Small wire cutters have a steel tang in each handle. This part is the hard body of the grip around it. Coordinates in mm from the pivot axis and the tang's middle plane, tool shut; the other handle lies beyond y = 0.

- Tang: 5.9 thick at x = 31, 5 at its tip, x = 102. Inner side: an arc through (31, 4.2), (66, 13.4), (102, 10.7). Outer side: (30, 11.5), (66, 19), (102, 14.4).
- Barbs: 2.5 across and 0.4 high, one on each flat at (99, 13.3).
- Neck: 8 thick up to x = 19.2, then a 45° ramp; outer side at y = 11.7, but toward the pivot it falls from there at x = 15.6 to y = 10.2 at x = 13.9.
- The grip goes on by swinging about (72, −93), and must stay on.
- A soft elastomer layer, 1.6 thick, is moulded over the back and tip, level with this part, and must not peel.
- A hand presses with up to 400 N and must not slide toward the pivot.
- 200,000 a year.

Polypropylene is stiff enough to pass the hand's force to the tang, and a suitable elastomer fuses to it as a second shot. At 200,000 a year, injection moulding is the plain choice.

The socket follows the tang's arcs, so a curved core bar can swing out of it just as the grip swings onto the steel. It is 0.04 mm a side tight on the tang, but stands 0.15 mm off the neck's flats. Two pins steady the bar's tip in the mould. The windows they leave, about 2.7 mm across, lie over the barbs, which catch there.

The body is about 12 mm thick, to spread the load in the palm. Its front end rises into a guard against sliding. Solid, the guard would be a thick lump, so two slots of 10 × 2 mm core it out, and the elastomer fills them as a key. Elsewhere the soft layer ends against a ledge, where its rim can't be rubbed up. Under it the core runs on as a ridge and a tongue, which keep the layer even.

The model, in FreeCAD:

```python
"""Grip core."""

import FreeCAD as App
import Part
from FreeCAD import Vector
from math import radians, tan

JOINT_T = 8
REACH = 21.3
NOSE_R = 15
CREASE_X, CREASE_R, FLARE = -11.7, 5, 21
RAMP_X, RAMP, RAMP_R = 19.2, 45, 1.5
TANG_T, TANG_TAPER, TANG_EDGE_R, FORGE_DRAFT = 6, 0.35, 1, 6
TANG_ROOT = [(17, 11.5), (17, 2.5), (24, 3.1)]
TANG_INNER, TANG_OUTER = [(31, 4.2), (66, 13.4), (102, 10.7)], [(102, 14.4), (66, 19), (30, 11.5)]
TANG_BEND_R = 12
TANG_END_R = 1.5
BARB_AT = (99, 13.3)
GRIP_T, GRIP_TAPER, MOULD_DRAFT = 13, 0.4, 1.5
SKIN_T = 1.6
GRIP = [(19.5, 4.5, 2), (24, 4.5, 2.2), (31, 4.6, 2.4), (41, 6.3, 2.5), (51, 8.8, 2.5), (61, 10.8, 2.5), (73, 11.7, 2.5),
        (86, 10.6, 2.5), (96, 8.4, 2.5), (102, 7.6, 2.3), (105.4, 8.2, 2), (106.7, 10.5, 2.1), (106.6, 13.2, 2.2),
        (105.4, 15.5, 2.4), (102, 17.7, 2.8), (97, 20.2, 3.2), (90, 22.6, 3.5), (76, 24.5, 3.7), (61, 23.2, 3.8), (46, 19.7, 3.9),
        (36, 17, 4), (29, 16, 3.9), (22, 17.4, 3.5), (16, 20.4, 2.6), (12.3, 22.3, 1.8), (9.7, 21.6, 1.7),
        (8.9, 19, 1.7), (10.9, 14.6, 1.8), (13.5, 10, 1.8), (15.7, 6.5, 1.6), (17.3, 4.9, 1.6)]
SIDE = [(0, 0), (0.25, 0.015), (0.5, 0.08), (0.7, 0.2), (0.85, 0.4), (0.95, 0.68), (1, 1)]  # shares of height and of the rounded side's width, the third figure in GRIP
LEDGE = [(13.2, 24), (13.4, 21), (16, 17.8), (21, 14.4), (29, 12.5), (36, 13.3), (46, 16.1), (61, 19.7), (76, 21.2),
         (86, 19.9), (93, 15.9), (97, 10.5), (97.3, 5)]
SLOTS_AT, SLOT, SLOT_PITCH = (19, 13.4), (10, 2), 4  # two slots core out the guard and key the skin
MOUTH = [(8, 9.2), (8, 0), (35, 0), (35, 8), (24, 11.9), (16, 11.9)]  # it stands off the neck, and is open on the inner side
MOUTH_GAP, RAMP_GAP, GRIP_PRESS, WINDOW_D = 0.15, 0.5, 0.04, 2.6


def nearest(shapes, point):
    return min(shapes, key=lambda shape: (shape.CenterOfMass - Vector(*point)).Length)


def topmost(faces):
    return max(faces, key=lambda face: face.CenterOfMass.z)


def with_mirrored(half):
    """The half above z = 0 and its image below."""
    return half.fuse(half.mirror(Vector(0, 0, 0), Vector(0, 0, 1)))


def side_block(points):
    """A profile in x and z, extruded along y."""
    corners = [Vector(x, -2 * NOSE_R, z) for x, z in [*points, points[0]]]
    return Part.Face(Part.makePolygon(corners)).extrude(Vector(0, 4 * NOSE_R, 0))


def closed_spline(points, steps):
    curve = Part.BSplineCurve()
    curve.interpolate(points, PeriodicFlag=True, Parameters=steps)
    return curve.toShape()


def jaw_height(x):
    return JOINT_T / 2 + (CREASE_X - x) * tan(radians(FLARE))


def head_profile(stock=0):
    """The head seen from its side: flared jaw, level joint, ramp down to the tang."""
    front, top, run = -2 * REACH, JOINT_T / 2 + stock, 1 / tan(radians(RAMP))
    upper = [(front, jaw_height(front) + stock), (CREASE_X, top), (RAMP_X - stock * run, top)]
    lower = [(x, -z) for x, z in upper]
    head = side_block([*lower, (RAMP_X + JOINT_T / 2 * run, 0), *upper[::-1]])
    for x, radius in [(CREASE_X, CREASE_R), (RAMP_X - stock * run, RAMP_R)]:
        head = head.makeFillet(radius, [edge for edge in head.Edges if abs(edge.CenterOfMass.x - x) < 0.001])
    return head


def tang_height(x):
    return TANG_T / 2 - (x - RAMP_X) * tan(radians(TANG_TAPER))


def tang_profile(under=0):
    upper = [(x, tang_height(x) - under) for x in (0, TANG_INNER[-1][0] + 1)]
    lower = [(x, -z) for x, z in upper]
    return side_block([*lower, *upper[::-1]])


def tang(under):
    """under: so far below its surface."""
    inner = [Vector(*point) for point in TANG_INNER]
    outer = [Vector(*point) for point in TANG_OUTER]
    root = Part.makePolygon([outer[-1], *[Vector(*point) for point in TANG_ROOT], inner[0]])
    wire = Part.Wire([
        *root.Edges,
        Part.Arc(*inner).toShape(),
        Part.makeLine(inner[-1], outer[0]),
        Part.Arc(*outer).toShape(),
    ])
    plate = Part.Face(wire).extrude(Vector(0, 0, -1))
    for corners, radius in [([TANG_ROOT[-1], TANG_INNER[0], TANG_OUTER[-1]], TANG_BEND_R),
                            ([*TANG_ROOT[:2], TANG_INNER[-1], TANG_OUTER[0]], TANG_END_R)]:
        plate = plate.makeFillet(radius, [nearest(plate.Edges, corner) for corner in corners])
    outline = topmost(plate.Faces).OuterWire
    foot = outline.makeOffset2D(-under)
    head = outline.makeOffset2D(-under - TANG_T * tan(radians(FORGE_DRAFT)))
    head.translate(Vector(0, 0, TANG_T))
    half = Part.makeLoft([foot, head], True, True).common(tang_profile(under))
    half = half.makeFillet(TANG_EDGE_R - under, topmost(half.Faces).Edges)
    return with_mirrored(half)


def grip(under=0):
    """Flat flanks and rounded sides, drafted both ways from z = 0; under: so far below the surface."""
    outline = [Vector(x, y, 0) for x, y, _ in GRIP]
    steps = [0.0]
    for a, b in zip(outline, outline[1:] + outline[:1]):
        steps.append(steps[-1] + (b - a).Length)
    waist = closed_spline(outline, steps)
    inward = [Vector(0, 0, 1).cross(waist.tangentAt(step)) for step in steps[:-1]]
    half, levels = GRIP_T / 2 - under, []
    for rise, tuck in SIDE:
        lean = rise * (1 - tuck) * half * tan(radians(MOULD_DRAFT))
        plan = [p + way * (under + lean + tuck * max(r - under, 0.3)) for p, way, (_, _, r) in zip(outline, inward, GRIP)]
        points = [Vector(p.x, p.y, rise * (half - p.x * tan(radians(GRIP_TAPER)))) for p in plan]
        levels.append(Part.Wire([closed_spline(points, steps)]))
    return with_mirrored(Part.makeLoft(levels, True, False, False, 8))


def guard_slots():
    x, y = SLOTS_AT
    length, width = SLOT
    reach = (length - width) / 2
    ends = []
    for depth in (0, GRIP_T):
        r = width / 2 + depth * tan(radians(MOULD_DRAFT))
        a, b = Vector(x - reach, y + depth, r), Vector(x + reach, y + depth, r)
        c, d = Vector(x + reach, y + depth, -r), Vector(x - reach, y + depth, -r)
        ends.append(Part.Wire([
            Part.makeLine(a, b),
            Part.Arc(b, Vector(x + reach + r, y + depth, 0), c).toShape(),
            Part.makeLine(c, d),
            Part.Arc(d, Vector(x - reach - r, y + depth, 0), a).toShape(),
        ]))
    slot = Part.makeLoft(ends, True, True)
    return Part.makeCompound([slot.translated(Vector(0, 0, z)) for z in (-SLOT_PITCH / 2, SLOT_PITCH / 2)])


def recess():
    """What the first shot leaves free for the skin: all beyond the ledge, but for a ridge and a tongue."""
    box = grip().BoundBox
    x, y = box.XMax + 5, box.YMax + 5
    lean = GRIP_T * tan(radians(MOULD_DRAFT))
    points = [Vector(*point) for point in LEDGE]
    curve = Part.BSplineCurve()
    curve.interpolate(points)
    back = Part.makePolygon([points[-1], Vector(x, LEDGE[-1][1], 0), Vector(x, y, 0), Vector(LEDGE[0][0], y, 0), points[0]])
    ledge = Part.Wire([curve.toShape(), *back.Edges])
    room = Part.Face(ledge).extrude(Vector(-lean, -lean, GRIP_T))
    return with_mirrored(room).cut(grip(SKIN_T))


def socket():
    """The room in the grip: tight on the tang, seated on its tip, and clear of the neck."""
    side = head_profile(MOUTH_GAP).translated(Vector(RAMP_GAP, 0, 0)).fuse(tang_profile(GRIP_PRESS))
    corners = [Vector(x, y, -JOINT_T) for x, y in [*MOUTH, MOUTH[0]]]
    mouth = Part.Face(Part.makePolygon(corners)).extrude(Vector(0, 0, 2 * JOINT_T))
    return mouth.common(side).fuse(tang(GRIP_PRESS)).removeSplitter()


def windows():
    """Left in the core's tongue by the two pins that steady the mould's core bar; the skin fills them."""
    r = WINDOW_D / 2
    return with_mirrored(Part.makeCone(r, r + GRIP_T * tan(radians(MOULD_DRAFT)), GRIP_T, Vector(*BARB_AT)))


core = grip()
for room in windows(), socket(), guard_slots(), recess():
    core = core.cut(room)

result = core
Part.show(result)
```
